- The part closes the battery opening under a mobile robot and carries the battery, which weighs 2.3 kg.
- Datum: centre of the opening, on the base plate's underside, 85 mm above the floor; x across, y along.
- Opening: 81 × 191 mm, with a cable notch 14 mm wide that reaches y = 107. The battery, 80 × 190 mm, stands flush with the underside.
- The 5 mm base plate has M4 threads at x = ±52, y = ±92.
- Openings for the wheel drives start at x = ±68.
- At least 70 mm must stay free above the floor.
- Load: 23 N at rest, several times that over a sill, and the push of a foam pad over the battery, 46 × 150 mm, squeezed from 4 to 3 mm. Splashes from wet floors.
- Technicians remove it from below to change the battery.
- Yearly need: 1,000.

A flat plate does all of this, so I laser cut it from S235 and need no tool. Tumbling takes off the edges a technician would touch, and powder coat keeps floor water off the steel.

It is 122 × 220 mm. The width covers the opening by 20.5 mm on each side, enough for the screws, and stays 7 mm short of the drive openings. The length is set by the cable notch, which it covers by 3 mm.

Thickness is 3 mm. The plate hangs on its four screws, so the 184 mm between them along y is the worse span. There 23 N gives 23 × 184 / 8 = 530 N mm on a section of 122 × 3² / 6 = 183 mm³, about 3 MPa, so shocks over sills don't matter. The foam pad adds more: at 50 kPa, which is firm for such foam, its 6,900 mm² push with 345 N and add 43 MPa, still far below the 235 MPa at which S235 yields. The underside lies 82 mm above the floor.

Four 4.5 mm holes take M4 screws into the base plate. Corners have an 8 mm radius.

The model, in FreeCAD:

```python
"""Battery hatch. Carries the battery, under the base plate. z = 0 is its underside, 3 mm below the datum."""

import FreeCAD as App
import Part
from FreeCAD import Vector

HATCH_W, HATCH_L, HATCH_T = 122.0, 220.0, 3.0
HATCH_SCREWS = [(x, y) for x in (-52.0, 52.0) for y in (-92.0, 92.0)]

plate = Part.makeBox(HATCH_W, HATCH_L, HATCH_T, Vector(-HATCH_W / 2, -HATCH_L / 2, 0))
corners = [e for e in plate.Edges if abs(e.CenterOfMass.z - HATCH_T / 2) < 0.01]
plate = plate.makeFillet(8, corners)

holes = [Part.makeCylinder(4.5 / 2, HATCH_T + 2, Vector(x, y, -1)) for x, y in HATCH_SCREWS]
result = plate.cut(holes)

Part.show(result)
```
